At the end of each drone arm, one housing holds two motors back to back, with their electronics between them. Datum: rotor axis at mid-height, x outward along the arm.

- Arm tube: 40 mm outside, ending at x = -52, full of leads. A 3.1 mm hole in its underside at x = -64 fixes the angle.
- Motors, above and below: flange 101 mm, spigot 86.2 by 1.5 mm, four M3 screws on radius 47.2 at 45° to the arm, reaching 7 mm in. Faces at most 55 mm apart.
- Two speed controllers, 66 x 34 x 14 mm, with M3 screws at (20, 21) and (-20, -21), the lower one mirrored.
- Two lamp boards, 24 x 8 mm, behind lenses 16 mm high and 45 narrowing to 32 mm wide, facing outward at z = ±13.5.
- Lift of 180 N; 7.6 N m about the axis if one motor stops.
- The tube must come out for repair.
- Spray and dust; 400 a year.

Both motors must sit square on one axis, so I mill the pod from a single block of 6061 in four set-ups. A casting die isn't worth it for 400.

The body matches the flanges at 101 mm and is 48 mm high. A 3 mm floor in the middle carries a controller on each side and leaves 7 mm between controller and motor for leads. The wall is 3 mm, and thickens to 4 mm-radius bosses round the motor screws. Room corners of 4.2 mm suit an 8 mm cutter.

A barrel of 46 mm takes in 53 mm of the tube. Side slits and four M3 screws close it, so the tube comes out again, and an M3 key screw from below fixes its angle. The slits run 15 mm in from the lugs' edges, and a 40 mm saw would then have only 5 mm from its centre to the lug, the radius of its own bore, with no room for the arbor's collar. So I draw them for a 63 mm saw, which has 16.5 mm there and clears the body by nearly 2 mm. Where barrel meets body, 180 N × 51 mm over about 4,060 mm³ is just 2.3 MPa. A 34 mm bore runs on into both rooms for the leads. The outer end stays solid from x = 40, with recesses for the lenses and 6.5 mm holes for the lamp leads.

The model, in CadQuery:

```python
"""Pod."""

import math
import cadquery as cq

BOTH = (1, -1)
PITCH = {2: 0.4, 2.5: 0.45, 3: 0.5, 4: 0.7, 5: 0.8, 6: 1, 10: 1, 14: 1, 16: 1, 18: 1, 20: 1.5, 22: 1, 30: 1.5}  # ISO metric threads, fine from M10
CLEAR = {2: 2.4, 2.5: 2.9, 3: 3.4, 4: 4.5, 5: 5.5}  # clearance holes
LEAD_IN = 0.5
ARM_D = 40
POD_KEY_X = -64
POD_KEY_SINK = 0.3
POD_D, POD_H, POD_PAD, POD_ROOM, POD_FLOOR, POD_FRONT = 101, 48, -51, 95, 3, 40
SOCKET_D, SOCKET_END, SOCKET_SEAT, SOCKET_WAY = 46, -105, -52, 34
LUG_Y, LUG_HALF, SLIT, SLIT_END, SLIT_SAW, SLIT_Y = 32, 7, 1.5, -80, 63, 48.5  # the saw's collar passes outside the lugs
CLAMP_SCREWS, CLAMP_SEAT, LUG_GAPS = [(x, s * 27.5) for x in (-99, -81) for s in BOTH], 5, [(-93.5, -86.5), (-75.5, POD_PAD)]
LENS_FLOOR = 43.5
LENS_Z = 13.5
LENS_HIGH = 16
LENS_WIDE = 45
LENS_NARROW = 32
LENS_CORNER = 2.6
LAMP_HOLE = 6.5
ESC_EARS = [(20, 21), (-20, -21)]
SPIGOT_D = 86.2
SPIGOT_H = 1.5
MOTOR_SCREW_R = 47.2
MOTOR_SCREWS = [
    (MOTOR_SCREW_R * math.cos(math.radians(a)), MOTOR_SCREW_R * math.sin(math.radians(a)))
    for a in range(45, 360, 90)
]


def holes(points, z, d, deep):
    """Round cutters along Z, downwards if deep is negative."""
    return cq.Workplane("XY", origin=(0, 0, z)).pushPoints(points).circle(d / 2).extrude(deep)


def socket_bore():
    """A bore with a lead-in, and the narrower way into the room."""
    r, way = (ARM_D + 0.05) / 2, SOCKET_WAY / 2
    return (
        cq.Workplane("XY")
        .polyline([
            (SOCKET_END, 0),
            (SOCKET_END, r + LEAD_IN),
            (SOCKET_END + LEAD_IN, r),
            (SOCKET_SEAT, r),
            (SOCKET_SEAT, way),
            (-POD_FRONT, way),
            (-POD_FRONT, 0),
        ])
        .close()
        .revolve(360, (0, 0, 0), (1, 0, 0))
    )


def tapped(m, deep):
    """A blind thread, with the tap drill three pitches deeper."""
    core, end = m - PITCH[m], deep + 3 * PITCH[m]
    return (
        cq.Workplane("XZ")
        .polyline([
            (0, 0),
            (m / 2, 0),
            (m / 2, -deep),
            (core / 2, -deep),
            (core / 2, -end),
            (0, -end - core / 2 / math.tan(math.radians(59))),
        ])
        .close()
        .revolve(360, (0, 0, 0), (0, 1, 0))
    )


def lens_recess():
    wide, narrow, high = LENS_WIDE / 2, LENS_NARROW / 2, LENS_HIGH / 2
    return (
        cq.Workplane("YZ", origin=(LENS_FLOOR, 0, LENS_Z))
        .polyline([(-narrow, -high), (narrow, -high), (wide, high), (-wide, high)])
        .close()
        .extrude(10)
        .edges("|X")
        .fillet(LENS_CORNER)
    )


def make_room():
    """The upper room, with bosses for the motor screws and a flat front wall."""
    front = cq.Workplane("XY", origin=(POD_FRONT, 0, 0)).box(20, POD_D, 2 * POD_H, centered=(False, True, False))
    return (
        holes([(0, 0)], POD_FLOOR / 2, POD_ROOM, POD_H)
        .cut(holes(MOTOR_SCREWS, POD_FLOOR / 2, 8, POD_H))
        .cut(front)
        .edges("|Z")
        .filter(lambda e: math.hypot(e.Center().x, e.Center().y) > POD_ROOM / 2 - 0.1)
        .fillet(4.2)
    )


def make_pod():
    pad = POD_PAD
    base = cq.Workplane("XY", origin=(0, 0, -POD_H / 2))
    shoulder = (
        base.polyline([(pad, -LUG_Y), (pad, LUG_Y), (-30, LUG_Y + 6), (-30, -LUG_Y - 6)])
        .close()
        .extrude(POD_H)
    )
    pod = (
        holes([(0, 0)], -POD_H / 2, POD_D, POD_H)
        .union(shoulder)
        .edges("|Z")
        .filter(lambda e: pad + 1 < e.Center().x < 0)
        .fillet(10.5)
    )

    end = cq.Workplane("YZ", origin=(pad, 0, 0))
    socket = (
        end.circle(SOCKET_D / 2)
        .extrude(SOCKET_END - pad)
        .union(end.rect(2 * LUG_Y, 2 * LUG_HALF).extrude(SOCKET_END - pad))
        .edges("|X")
        .filter(lambda e: abs(e.Center().y) < LUG_Y - 1)
        .fillet(6.2)
    )
    pod = pod.union(socket)

    cutters = [
        make_room(),
        holes([(0, 0)], POD_H / 2, SPIGOT_D + 0.1, -SPIGOT_H - 0.5),
        lens_recess(),
        cq.Workplane("YZ", origin=(POD_FRONT - 1, 0, LENS_Z)).circle(LAMP_HOLE / 2).extrude(6),
    ]
    cutters += [tapped(3, 8.5).translate((x, y, POD_H / 2)) for x, y in MOTOR_SCREWS]
    for cutter in cutters:
        pod = pod.cut(cutter).cut(cutter.mirror("XY"))

    pod = pod.cut(holes([(x, s * y) for x, y in ESC_EARS for s in BOTH], -POD_FLOOR, 3, 2 * POD_FLOOR))

    # parts the two lugs from each other and from the pad
    for x0, x1 in LUG_GAPS:
        gap = cq.Workplane("XY").box(x1 - x0, 20, POD_H).edges("|Z").fillet(3.1)
        for s in BOTH:
            pod = pod.cut(gap.translate(((x0 + x1) / 2, s * (SOCKET_D / 2 + 10.2), 0)))

    slit = (
        cq.Workplane("XY", origin=(0, 0, -SLIT / 2))
        .pushPoints([((SOCKET_END + SLIT_END) / 2, s * SLIT_Y) for s in BOTH])
        .slot2D(SLIT_END - SOCKET_END + SLIT_SAW, SLIT_SAW)
        .extrude(SLIT)
    )
    return (
        pod.cut(slit)
        .cut(socket_bore())
        .cut(holes(CLAMP_SCREWS, CLAMP_SEAT, 6, POD_H / 2))
        .cut(holes(CLAMP_SCREWS, 0, CLEAR[3], POD_H / 2))
        .cut(holes(CLAMP_SCREWS, 0, 3, -POD_H / 2))
        .cut(holes([(POD_KEY_X, 0)], 0, 3, -SOCKET_D))
        .cut(holes([(POD_KEY_X, 0)], POD_KEY_SINK - SOCKET_D / 2, 6, -1))
    )


result = make_pod()
```
